Four of these arms form the horizontal cross of a floating water sampler's lower frame. Measure from the centre of the cross. The centre fitting has 18.1 mm sockets whose floor is at 10 mm and mouth at 36 mm. An end cap with the same socket covers the arm from 267 mm to its end at 282 mm. On two of the arms a bonded clip covers 52 to 92 mm; on the other two a float takes the arm from 225 mm outward. A pipe elbow is tied on top of every arm at 228 mm. A cord lifts at 312 mm with 17 N upward when all four cords share a snatch, or 35 N when only two do. The arms lie at the waterline and are hauled out after each sample. Their weight and lift must not change if a joint leaks. Forty are needed a year.

The sockets ask for an 18 mm outside diameter, and the two socket floors give a length of 272 mm. PVC water pipe with a 13 mm bore fits, bonds to PVC fittings with solvent cement, and needs only a saw and a drill.

Sealed, each arm would hold 36 ml of air until some joint let water in. I let it flood from the start through 3 mm holes in both walls, 40 mm from each end. The inner hole is then 50 mm from the centre, between the socket's mouth and the clip.

That hole is also the weakest section, since it cuts the top and bottom walls. With two cords working, 35 N × 262 mm = 9.2 N m over about 316 mm³ gives 29 MPa. PVC yields near 50, so the wall is enough.

CAD program (build123d, mm):

```python
"""Lower spar, one arm of the cross. x = 0 is its inner end, 10 mm from the centre of the cross; z points up."""

from build123d import *

PIPE_D, PIPE_BORE = 18, 13
FITTING_REACH = 36
SOCKET_DEPTH = 26
PIPE_START = FITTING_REACH - SOCKET_DEPTH  # from a fitting's corner to the pipe's end
DRAIN_D, DRAIN_FROM_END = 3, 40  # through both walls: the pipe floods and drains
UPPER_SPAR_L, UPPER_SIDE_L = 404, 523
LOWER_SPAR_L, LOWER_SIDE_L = 272, 302
AXIS_Z = 122
RAIL_Z, LEFT_X, RIGHT_X, STUB_X, BRANCH_Z = 477, -139, 144, 57, 251
TEE_FLOOR = 12
STUB_FLOOR = 24
DIP_TUBE_L = 69
PIPES = {
    "upper_spar": (UPPER_SPAR_L, True),
    "upper_side": (UPPER_SIDE_L, True),
    "lower_spar": (LOWER_SPAR_L, True),
    "lower_side": (LOWER_SIDE_L, True),
    "rail": (RIGHT_X - LEFT_X - 2 * PIPE_START, True),
    "right_post": (RAIL_Z - AXIS_Z - 2 * PIPE_START, True),
    "branch": (RIGHT_X - TEE_FLOOR - STUB_X - PIPE_START, False),
    "stub_post": (BRANCH_Z - PIPE_START - AXIS_Z - STUB_FLOOR, False),
    "dip_tube": (DIP_TUBE_L, False),
}
name = "lower_spar"

length, drains = PIPES[name]
with BuildPart() as pipe:
    with BuildSketch(Plane.YZ):
        Circle(PIPE_D / 2)
        Circle(PIPE_BORE / 2, mode=Mode.SUBTRACT)
    extrude(amount=length)
    if drains:
        with Locations((DRAIN_FROM_END, 0, 0), (length - DRAIN_FROM_END, 0, 0)):
            Cylinder(DRAIN_D / 2, 2 * PIPE_D, mode=Mode.SUBTRACT)

result = pipe.part
```
